This plate lies under a rover's wooden deck and carries the gears that turn its arm. Datum: the slew axis; x across, y fore and aft.

- Deck: has a 224 mm round opening, to be closed against fingers. M4 bolts at (±50, ±180).
- Bearing race above the deck: M5 screws at (±51.3, ±123.8). Their diagonal distance may be 0.37 mm out.
- The gear mesh must be adjustable before tightening.
- Planet gears on M4 bolts at (0, ±52.5); gear-cover posts on 3.5 mm screws at (±58, 0).
- Motor below: 12 mm boss on the axis; M3 screws on a 31 mm circle at 30, 90, 270 and 330 degrees.
- Sensor: 8 mm bush, 78 mm out at 25 degrees.
- Cable grommets for 22 mm holes at (±31, 0).
- Torque: 34 N m. Two a year.

Motor, planets and sensor must keep their distances from each other, so all their holes belong in one sheet, cut in one setting by laser. I take 3 mm 6061-T6.

A 230 mm disc covers the deck's opening with 3 mm to spare all round. A 132 x 380 mm strip across it reaches the race screws and the deck bolts. Two 60 mm holes lighten the strip where solid deck lies above, so they open no way to the gears.

The race screws have 5.5 mm holes. They take up the race's error and let the plate shift while the mesh is set: by 0.25 mm each way if the race is true, but by only 0.06 mm along a diagonal that is 0.37 mm out, as each of its two screws then stands 0.19 mm off the middle of its hole. That alters the gears' play by only 0.04 mm, too little to set a mesh by, so with such a race the plate as drawn misses the need. Its four race holes must be 5.8 mm: that leaves 0.21 mm along the same diagonal, and the screws' 9.5 mm heads still cover them. Once the mesh is set, friction holds the plate: 34 N m at 134 mm radius is 63 N on each of four screws, and a tightened M5 grips with several times that.

The motor's boss is centred by a 12.2 mm hole, which keeps the sun gear midway between the planets.

CAD program (FreeCAD, mm):

```python
"""Slew plate. The lower carrier: it closes the deck's opening from below, and keeps fingers from the gears."""

from math import cos, radians, sin, sqrt
import FreeCAD as App
import Part
from FreeCAD import Vector

PLATE = 3
HOLE = 4.2
MOTOR_SCREWS = [(15.5 * cos(radians(a)), 15.5 * sin(radians(a))) for a in (0, 180, 240, 300)]  # 37 mm planetary gearmotor, M3 on a 31 circle about its shaft
SUN_TEETH = 12
POT_THREAD = 8
DECK_HOLE_R = 112
INNER_BOLT_R = 134
PLATE_RACE_HOLE = 5.5  # ISO 273 medium, for the screws that pass through slew plate and deck into the inner race
SLEW_MODULE = 1.5
SLEW_PLANET_TEETH = 58
SLEW_RING_TEETH = 128
SLEW_PLANET_R = SLEW_MODULE * (SUN_TEETH + SLEW_PLANET_TEETH) / 2
SLEW_SENSOR_TEETH = 24
SLEW_SENSOR_ANGLE = 25
SLEW_PLATE, SLEW_PLATE_BOLTS = (132, 380), [(a * 50, b * 180) for a in (1, -1) for b in (1, -1)]
SLEW_POSTS = [(-58, 0), (58, 0)]
SLEW_WIRE_X = 31
SLEW_WIRE_HOLE = 22
BOTH = (1, -1)


def polar(r, angle, centre=(0, 0)):
    return (centre[0] + r * cos(radians(angle)), centre[1] + r * sin(radians(angle)))


def run(first, pitch, count):
    return [first + k * pitch for k in range(count)]


def circles(d, points):
    return [Part.makeCylinder(d / 2, PLATE + 2, Vector(x, y, -PLATE - 1)) for x, y in points]


def outline(width, length, corner, r):
    """A rounded rectangle, joined with a circle that bulges out of its long sides."""
    x, y = width / 2, length / 2
    meet = sqrt(r**2 - x**2)
    mid = corner * (1 - cos(radians(45)))
    edges = []
    for s in BOTH:
        a, b, c, d, e, f, g = [
            Vector(s * px, s * py, 0)
            for px, py in [
                (x, meet),
                (x, y - corner),
                (x - corner, y),
                (corner - x, y),
                (-x, y - corner),
                (-x, meet),
                (-x, -meet),
            ]
        ]
        edges += [
            Part.LineSegment(a, b).toShape(),
            Part.Arc(b, Vector(s * (x - mid), s * (y - mid), 0), c).toShape(),
            Part.LineSegment(c, d).toShape(),
            Part.Arc(d, Vector(s * (mid - x), s * (y - mid), 0), e).toShape(),
            Part.LineSegment(e, f).toShape(),
            Part.Arc(f, Vector(-s * r, 0, 0), g).toShape(),
        ]
    return Part.Wire(edges)


INNER_RACE_BOLTS = [polar(INNER_BOLT_R, a) for a in run(22.5, 45, 8)]
PLATE_RACE_BOLTS = [p for p in INNER_RACE_BOLTS if abs(p[0]) < SLEW_PLATE[0] / 2]  # these also hold the slew plate, and are tightened once the gears' mesh is set
SLEW_PINS = [(0, SLEW_PLANET_R), (0, -SLEW_PLANET_R)]
SLEW_SENSOR_AT = polar(SLEW_MODULE * (SLEW_RING_TEETH - SLEW_SENSOR_TEETH) / 2, SLEW_SENSOR_ANGLE)
SLEW_MOTOR_SCREWS = [(-y, x) for x, y in MOTOR_SCREWS]

plate = Part.Face(outline(*SLEW_PLATE, 12, DECK_HOLE_R + 3)).extrude(Vector(0, 0, -PLATE))
holes = circles(HOLE, SLEW_PLATE_BOLTS + SLEW_PINS)
holes += circles(PLATE_RACE_HOLE, PLATE_RACE_BOLTS)
holes += circles(POT_THREAD + 0.2, [SLEW_SENSOR_AT])
holes += circles(3.8, SLEW_POSTS)
holes += circles(12.2, [(0, 0)])
holes += circles(3.3, SLEW_MOTOR_SCREWS)
holes += circles(SLEW_WIRE_HOLE, [(s * SLEW_WIRE_X, 0) for s in BOTH])
holes += circles(60, [(0, s * 146) for s in BOTH])

result = plate.cut(holes)
Part.show(result)
```
